Closing the rear of a linear actuator, this cover also passes 200 N, push or pull, to the customer's hinge. Take x forward from the rear, y from the mid-plane and z from the underside of the 15 × 28.8 mm case. A bronze threaded insert sits on the axis z 9.5 from x 0.6: 3.8 mm across, 6.25 mm long, with a 6 mm flange from x 1.7 to 3.2. The hinge's rib, 2.2 mm wide and 0.5 mm high, must fit at 0 or 90 degrees. Inside, a 9.7 mm gear turns on that axis from x 4.7. Two 1 mm pins end at x 3.1, at y 2.55, z 15.91 and y −2.25, z 15.86; their gears end at x 6.45 and 4.5. Six 1.6 mm screws clamp it to the chassis ahead, at y ±5.8, z 1.8, 12.6 and 27. Dust and splashes must stay out; 5,000 are needed a year.

The insert has to carry 200 N both ways, so the cover is moulded round it in glass-filled nylon. The flange has 1.1 mm of plastic on each side, which sees 200 / (π × 6 × 1.1) = 9.6 MPa in shear.

A domed boss surrounds the insert. Two crossed grooves, 2.3 mm wide, take the hinge's rib in either position. Above the boss the back slopes forward, since the wall there no longer has to hold the insert.

Inside, two bosses stop 0.1 mm short of the gears and so limit their float. Their blind 1.03 mm holes support the free ends of the pins without opening the case.

The edge is stepped, with side skirts, keys and two inner lips that find the chassis. The lips lap the seam only across the top and bottom. Along the skirts and keys they leave a gap of up to 0.1 mm straight into the gear room, so a 0.4 mm bead of flexible sealant goes along the whole stepped edge before the cover is screwed on. Its section of π × 0.2² = 0.126 mm² fills a 0.1 mm gap over 1.26 mm, more than the wall's 1.1 mm. The sealant is a silane-modified polymer, as vapour from silicone can foul the brushes of the actuator's motor. A dab under each screw head shuts the holes, for those of the middle screws open into the gear room. All six screws are tightened before the sealant skins over, or it would hold the cover off the chassis. The middle screws sit in round-ended notches. All holes run along x, so the mould opens in a straight pull.

The model, in CadQuery:

```python
"""Gear cover. Sloping cover of the gear stack, with the domed boss to which a hinge or end bearing is screwed."""

import math
import cadquery as cq

HEIGHT = 29.9
WIDTH = 15
HALF = WIDTH / 2
REAR_TOP = 28.8
SEAM_Z = 14.2
ROD_Z = 9.5
DRAFT, SHUT_OFF = 0.55, 3  # degrees: on walls, and on the steps of a seam
SEAM = 0.1  # gap on each side where two mouldings meet
FIT = 0.05  # gap beside a machined or bought piece
EDGE = 0.4  # bevel round the case
WALL = 1.1
SCREW_Y = 5.8  # the screws stand in pairs, at plus and minus this
LOW_SCREW_Z, MID_SCREW_Z, TOP_SCREW_Z = 1.8, 12.6, 27
CLEAR_D = 1.8
LOW_FLANGE, TOP_FLANGE = (5.2, 7.5), (6.0, 8.3)  # x of the screw's seat and of the seam
SKIRT_X, SKIRT_Z = 10.6, (4.3, 22.8)
KEY_X, KEY_Z = 12.6, (19.2, 20.9)
BACK_X = 0.6
SLOPE = [(4.7, 24.2), (3.8, 23.4), (BACK_X, 10.2)]
HEEL_R = 2.0
FLANGE_BEVEL = 0.5
DOME = [(1.9, 0), (4.2, 0.85), (5.4, 2.6), (6.1, 5.4)]  # radius, x
HINGE_GROOVE = 2.3
NOTCH_X, NOTCH_W = 3.4, 3.8
ROOM_X, ROOM_Y, ROOM_Z = 4.3, 6.4, (5.3, 23)  # gear room
INSERT_D = 3.8
INSERT_FLANGE_D = 6
INSERT_FLANGE = (1.1, 2.6)
PIN_BOSS_D = (3, 2.4)
BLOCK_Y = 4.1  # inner face of the chassis's bosses for the corner screws
PLAY = 0.03
MODULE = 0.3
PINION, FIRST_WHEEL, WHEEL, LAST_PINION, OUTPUT = 10, 21, 22, 14, 31
SHIFT = {PINION: 0.15, FIRST_WHEEL: -0.15, WHEEL: -0.15, LAST_PINION: 0.3, OUTPUT: -0.3}
WHEEL_X = [(12.3, 13.55), (10.45, 11.85), (8.5, 10.0), (6.65, 8.15), (4.7, 6.3)]  # each wheel's faces, motor first
OVERHANG = 0.2  # a pinion past its wheel
BOSS_GAP = 0.1
PIN_D = 1
PIN_X = 3.1
PIN_Y = 2.55
MOTOR_Z = 19.8
SIDES = (-1, 1)


def centre_distance(a, b):
    return MODULE * (a + b) / 2


def meeting(p, a, q, b):
    """The point that lies a from p and b from q, to the left as one looks from p to q."""
    turn = math.acos((a * a + math.dist(p, q) ** 2 - b * b) / (2 * a * math.dist(p, q)))
    way = math.atan2(q[1] - p[1], q[0] - p[0]) + turn
    return p[0] + a * math.cos(way), p[1] + a * math.sin(way)


ROD_AXIS = (0, ROD_Z)
FAR_PIN = (PIN_Y, MOTOR_Z - math.sqrt(centre_distance(PINION, FIRST_WHEEL) ** 2 - PIN_Y**2))
NEAR_PIN = meeting(ROD_AXIS, centre_distance(LAST_PINION, OUTPUT), FAR_PIN, centre_distance(PINION, WHEEL))
LOW_SCREWS, MID_SCREWS, TOP_SCREWS = ([(s * SCREW_Y, z) for s in SIDES] for z in (LOW_SCREW_Z, MID_SCREW_Z, TOP_SCREW_Z))


def across(x):
    """The place of a plane across the rod: its outline reads (y, z), its normal is +x."""
    return cq.Location(cq.Plane.named("YZ", (x, 0, 0)))


def outline(points):
    return cq.Wire.makePolygon(points, close=True)


def rectangle(u, v, radius=0):
    wire = outline([(u[0], v[0]), (u[1], v[0]), (u[1], v[1]), (u[0], v[1])])
    return wire.fillet2D(radius, wire.Vertices()) if radius else wire


def symmetric(half):
    """The whole outline from its right half."""
    return [*half, *((-u, v) for u, v in reversed(half))]


def pair(span):
    """A span and its mirror image."""
    return [span, (-span[1], -span[0])]


def prism(points):
    """Extrudes a side view, given as (x, z), through the whole width."""
    return cq.Workplane("XZ", origin=(0, WIDTH, 0)).polyline(points).close().extrude(2 * WIDTH)


def drafted(wire, x, depth, draft=DRAFT):
    """Extrudes an outline along the rod from x, narrowing by the draft angle as it goes."""
    small = wire.offset2D(-abs(depth) * math.tan(math.radians(draft)), "intersection")[0]
    return cq.Workplane(obj=cq.Solid.makeLoft([wire.moved(across(x)), small.moved(across(x + depth))], True))


def block(x, y, z):
    return cq.Workplane("XY").box(x[1] - x[0], y[1] - y[0], z[1] - z[0], centered=False).translate((x[0], y[0], z[0]))


def peg(x, at, d, depth, draft=0, lead=0):
    """A round boss or hole along the rod, from x; lead is a chamfer at its mouth."""
    r, way = d / 2, math.copysign(1, depth)
    mouth = [(0, r + lead), (way * lead, r)] if lead else [(0, r)]
    section = [(0, 0), *mouth, (depth, r - abs(depth) * math.tan(math.radians(draft))), (depth, 0)]
    return cq.Workplane("XY", origin=(x, *at)).polyline(section).close().revolve(360, (0, 0, 0), (1, 0, 0))


def tip_radius(teeth):
    return MODULE * (teeth / 2 + 1 + SHIFT[teeth])


def case_section():
    """The case across the rod at the gearbox end."""
    return outline(symmetric([(HALF - EDGE, 0), (HALF, EDGE), (HALF, REAR_TOP - EDGE), (HALF - EDGE, REAR_TOP)]))


def pillar_section(side):
    """Carries a middle screw's clamp through the gear room; it is open toward the wheels"""
    wall, reach = ROOM_Y + SEAM - SCREW_Y, NOTCH_W / 2
    points = [(wall, -reach), (-0.8, -reach), (-1.3, -0.8), (-1.3, -0.3), (0, 0), (0.1, 1.4), (wall, 1.7)]
    return outline([(side * (SCREW_Y + y), MID_SCREW_Z + z) for y, z in points][::-side])


def gear_cover_seam(reach=HEIGHT):
    """What lies ahead of the gear cover's stepped edge, seen from the side."""
    low, high, lean = SKIRT_Z[0] + SEAM, SKIRT_Z[1] - SEAM, math.tan(math.radians(SHUT_OFF))
    key = (KEY_X - SKIRT_X) * lean
    return [(LOW_FLANGE[1], -reach), (LOW_FLANGE[1], low), (SKIRT_X, low + (SKIRT_X - LOW_FLANGE[1]) * lean),
            (SKIRT_X, KEY_Z[0]), (KEY_X, KEY_Z[0] + key), (KEY_X, KEY_Z[1] - key), (SKIRT_X, KEY_Z[1]),
            (SKIRT_X, high - (SKIRT_X - TOP_FLANGE[1]) * lean), (TOP_FLANGE[1], high), (TOP_FLANGE[1], reach), (reach, reach), (reach, -reach)]


def gear_room():
    side = [(KEY_X, -1), (LOW_FLANGE[1], -1), (LOW_FLANGE[1], ROOM_Z[0] - FIT), (ROOM_X, ROOM_Z[0]), (ROOM_X, 20.6), (ROOM_X + 0.7, ROOM_Z[1]),
            (TOP_FLANGE[1], ROOM_Z[1] + FIT), (TOP_FLANGE[1], HEIGHT), (KEY_X, HEIGHT)]
    return drafted(rectangle((-ROOM_Y, ROOM_Y), (-2, HEIGHT + 2)), KEY_X, ROOM_X - KEY_X).intersect(prism(side))


def pinion_length(stage):
    """A pinion spans the next wheel and ends just short of what lies behind that."""
    return WHEEL_X[stage][0] - WHEEL_X[stage + 1][0] + OVERHANG


low = SKIRT_Z[0] + SEAM
side = [(KEY_X, -1), (KEY_X, HEIGHT), (TOP_FLANGE[0], HEIGHT), (TOP_FLANGE[0], SLOPE[0][1] + 0.2), *SLOPE, (BACK_X, low + SEAM), (LOW_FLANGE[0], low - SEAM), (LOW_FLANGE[0], -1)]
profile = prism(side)
for k, radius in {4: 1, 5: 1, 7: HEEL_R}.items():
    profile = profile.edges(cq.selectors.NearestToPointSelector((side[k][0], 0, side[k][1]))).fillet(radius)
cover = drafted(case_section(), KEY_X, -KEY_X).intersect(profile)
cover = (
    cover.edges()
    .filter(lambda e: abs(e.Center().y) > HALF - EDGE / 2 and e.Center().x < TOP_FLANGE[0] - 0.01 and low - 0.2 < e.Center().z < SLOPE[0][1] + 0.2)
    .chamfer(EDGE * 0.75)
)
cover = cover.cut(prism(gear_cover_seam()))  # this edge gets a 0.4 bead of sealant at assembly
for x, z, way in ((LOW_FLANGE[0], 0, 1), (TOP_FLANGE[0], REAR_TOP, -1)):
    cover = cover.cut(prism([(x, z), (x + FLANGE_BEVEL, z), (x, z + way * FLANGE_BEVEL)]))

# Hinge boss, its crossed grooves, and the notches of the middle screws
dome = [(x, r) for r, x in DOME]
boss = (
    cq.Workplane("XY", origin=(0, *ROD_AXIS))
    .moveTo(*dome[0])
    .threePointArc(dome[1], dome[2])
    .lineTo(*dome[3])
    .lineTo(dome[3][0], 0)
    .lineTo(0, 0)
    .close()
    .revolve(360, (0, 0, 0), (1, 0, 0))
)
cover = cover.union(boss)
cover = cover.cut(block((-1, BACK_X), (-HALF, HALF), (ROD_Z - HINGE_GROOVE / 2, ROD_Z + HINGE_GROOVE / 2)))
cover = cover.cut(block((-1, BACK_X), (-HINGE_GROOVE / 2, HINGE_GROOVE / 2), (0, SEAM_Z)))
for y in pair((SCREW_Y - NOTCH_W / 2, WIDTH)):
    cover = cover.cut(drafted(rectangle(y, (MID_SCREW_Z - NOTCH_W / 2, MID_SCREW_Z + NOTCH_W / 2), NOTCH_W / 2 - SEAM), 0, NOTCH_X))

# Gear room, its relief pockets and the lips that enter the chassis
cover = cover.cut(gear_room())
cover = cover.cut(peg(LOW_FLANGE[1], ROD_AXIS, 2 * tip_radius(OUTPUT) + 0.5, ROOM_X - LOW_FLANGE[1], DRAFT))
for s in SIDES:
    cover = cover.union(drafted(pillar_section(s), ROOM_X, SKIRT_X - ROOM_X))
for y in pair((BLOCK_Y, ROOM_Y - 0.2)):
    cover = cover.cut(drafted(rectangle(y, (ROOM_Z[0] + 0.5, MID_SCREW_Z - NOTCH_W / 2 - 0.9), 0.5), ROOM_X, 1.9 - ROOM_X))
for x, z, gap in ((LOW_FLANGE[1], (WALL + SEAM, WALL + 1), PLAY), (TOP_FLANGE[1], (REAR_TOP - WALL - 1, REAR_TOP - WALL - SEAM), SEAM)):
    cover = cover.union(drafted(rectangle((gap - BLOCK_Y, BLOCK_Y - gap), z), x, 1, draft=4))

# The pins' bosses end the gears' float
for at, d, stage in zip((FAR_PIN, NEAR_PIN), PIN_BOSS_D, (2, 3)):
    mouth = WHEEL_X[stage][0] - pinion_length(stage) - BOSS_GAP
    cover = cover.union(peg(ROOM_X, at, d, mouth - ROOM_X, draft=DRAFT))
    cover = cover.cut(peg(mouth, at, PIN_D + PLAY, PIN_X - 0.15 - mouth, lead=0.15))

# Moulded round the hinge insert
cover = cover.cut(peg(0, ROD_AXIS, INSERT_D, ROOM_X))
cover = cover.cut(peg(BACK_X + INSERT_FLANGE[0], ROD_AXIS, INSERT_FLANGE_D, INSERT_FLANGE[1] - INSERT_FLANGE[0]))
for screws, x in ((LOW_SCREWS, LOW_FLANGE), (TOP_SCREWS, TOP_FLANGE), (MID_SCREWS, (NOTCH_X, SKIRT_X))):
    for at in screws:
        cover = cover.cut(peg(x[1], at, CLEAR_D + (SEAM if screws is MID_SCREWS else 0), x[0] - x[1], DRAFT))

result = cover
```
